On top of a spray robot's mast, mist has to part into four arms. This part closes the mast's hub and carries the arms.

Datum: the hub's flat rim, on the mast's axis.

- Hub: 100 mm across. A lip, 93.8 mm outside and 4 mm high, stands up from it to centre this part.
- Mast bore: 66 mm.
- Arms: at 0, 90, 180 and 270°, each centred 28 mm from the axis and standing 11 mm above the datum. An arm's round foot is up to 39 mm across. Underneath it has a conical socket, 33 mm wide at the mouth, 4 mm deep, narrowing by 22° a side. A 5 mm round notch, 3 mm deep and 14.7 mm outward from the socket's centre, fixes its direction.
- Each arm's bore is an oval, 30 × 11 mm at its widest; this part must not throttle it.
- Always damp with disinfectant.
- 500 a year, white.

Four seats, four keys and a centring edge in one piece call for injection moulding, in ABS so that hub and arms can be cemented with solvent.

The cap is a shallow cup, 98 mm across and 11 mm high with 2 mm walls. Its 94 mm mouth slips over the hub's lip, and the hub's rim stands 1 mm proud all round, which hides small errors.

Four conical seats rise 4 mm from the top. They are 32.9 mm wide at the foot, 0.05 mm a side smaller than the sockets, which is room for cement. The 22° cone centres an arm as it is pressed down, and a 4.8 mm key at its outer edge allows only one direction.

A 27 mm port through each seat has 570 mm², twice the arm's 260 mm². Walls and ports have 1° of draft. The sprue enters in the middle, and its 3.5 mm stub stays hidden between the arms' feet.

CAD program (build123d, mm):

```python
"""Hub cap."""

import math
from build123d import *

def tan(angle):
    return math.tan(math.radians(angle))


DRAFT = 1  # of walls and ports
CROWN_D = 98
CROWN_H = 11
CROWN_WALL = 2
ARM_ROOT = 28
ARM_SEAT_D, ARM_SEAT_H, ARM_SEAT_TAPER, ARM_PORT_D = 33, 4, 22, 27
ARM_KEY_D, ARM_KEY_H, ARM_KEY_AT = 5, 3, (14.7, 0)  # a key on each seat aims its arm


def turned(*points):
    """A body of revolution about Z through (radius, height) points."""
    with BuildPart() as body:
        with BuildSketch(Plane.XZ):
            with BuildLine():
                Polyline(*points, close=True)
            make_face()
        revolve(axis=Axis.Z)
    return body.part


def pin(d, z0, z1, draft=0, at=(0, 0)):
    """A round pin that has its size at z0 and narrows toward z1."""
    return turned((0, z0), (d / 2, z0), (d / 2 - abs(z1 - z0) * tan(draft), z1), (0, z1)).moved(Pos(*at))


seat = ARM_SEAT_D / 2 - 0.05
with BuildPart() as cap:
    add(pin(CROWN_D, 0, CROWN_H, DRAFT))
    fillet(cap.edges().group_by(Axis.Z)[-1], 1)
    add(pin(CROWN_D - 2 * CROWN_WALL, 0, CROWN_H - CROWN_WALL, DRAFT), mode=Mode.SUBTRACT)
    with PolarLocations(ARM_ROOT, 4):  # a conical seat for each arm
        add([pin(2 * seat, CROWN_H, CROWN_H + ARM_SEAT_H, ARM_SEAT_TAPER), pin(ARM_KEY_D - 0.2, CROWN_H, CROWN_H + ARM_KEY_H - 0.2, ARM_SEAT_TAPER, ARM_KEY_AT)])
        add(pin(ARM_PORT_D, CROWN_H - CROWN_WALL, CROWN_H + ARM_SEAT_H, DRAFT), mode=Mode.SUBTRACT)
    add(pin(3.5, CROWN_H, CROWN_H + ARM_SEAT_H, 2))  # the sprue's stub, between the domes

result = cap.part
```
